A track is tensioned by sliding its frame's 28 mm wide beam along an open-topped sleeve, after which this part must lock the beam. The sleeve is 82 mm long and 44 mm wide. Its two side walls carry M3 threads, 8 mm deep, 18 mm either side of the centre line and 8, 30, 52 and 74 mm from the closed end. The beam stands 0.1 mm above the walls. A separate screw takes the push of the belt, so the lock only has to stop rattle and lift. It works in mud and rain, is loosened at every retensioning, and 120 are made a year.

Because the beam stands 0.1 mm proud, a flat plate across the sleeve is enough: the screws pull it onto the beam before it can rest on the walls. No wedge or separate clamp is needed. But the 0.1 mm is the difference between the beam's 14 mm thickness and the sleeve's 13.9 mm depth. At the general tolerance of ±0.2 mm on each, the beam could lie 0.3 mm below the walls and rattle under the plate. So I ask the designers of the sleeve and of the frame to hold these two sizes to ±0.04 mm, which keeps the beam 0.02 to 0.18 mm proud.

I cut it by laser from 3 mm 6061 sheet, to the sleeve's own 82 × 44 mm outline with 1.5 mm corners, so that no edge sticks out to collect mud. Eight plain 3.4 mm holes match the threads. The screw rows lie only 4 mm outside the beam's edges, which keeps the plate's bending short. With 10 mm button screws, 7 mm of thread is engaged, enough for repeated loosening in aluminium.

The holes need no countersinks, so the part is finished after cutting and tumbling.

The part in CadQuery (millimetres):

```python
"""Sleeve lid. x = 0 is the axle of the track's drive wheel, 150 mm before the sleeve's closed end; z = 0 lies on the beam."""

import cadquery as cq

CLEAR = {2.5: 2.9, 3: 3.4, 4: 4.5, 5: 5.5, 6: 6.6}
SLEEVE_U1 = 232
SLEEVE_V = 22
LID_U0 = 150
LID_T = 3
SLEEVE_SCREWS = [(u, v) for u in (158, 180, 202, 224) for v in (-18, 18)]


def make_sleeve_lid():
    lid = (
        cq.Workplane("XY")
        .center((LID_U0 + SLEEVE_U1) / 2, 0)
        .rect(SLEEVE_U1 - LID_U0, 2 * SLEEVE_V)
        .extrude(LID_T)
        .edges("|Z")
        .fillet(1.5)
    )
    screws = cq.Workplane("XY").pushPoints(SLEEVE_SCREWS).circle(CLEAR[3] / 2).extrude(LID_T)
    return lid.cut(screws)


result = make_sleeve_lid()
```
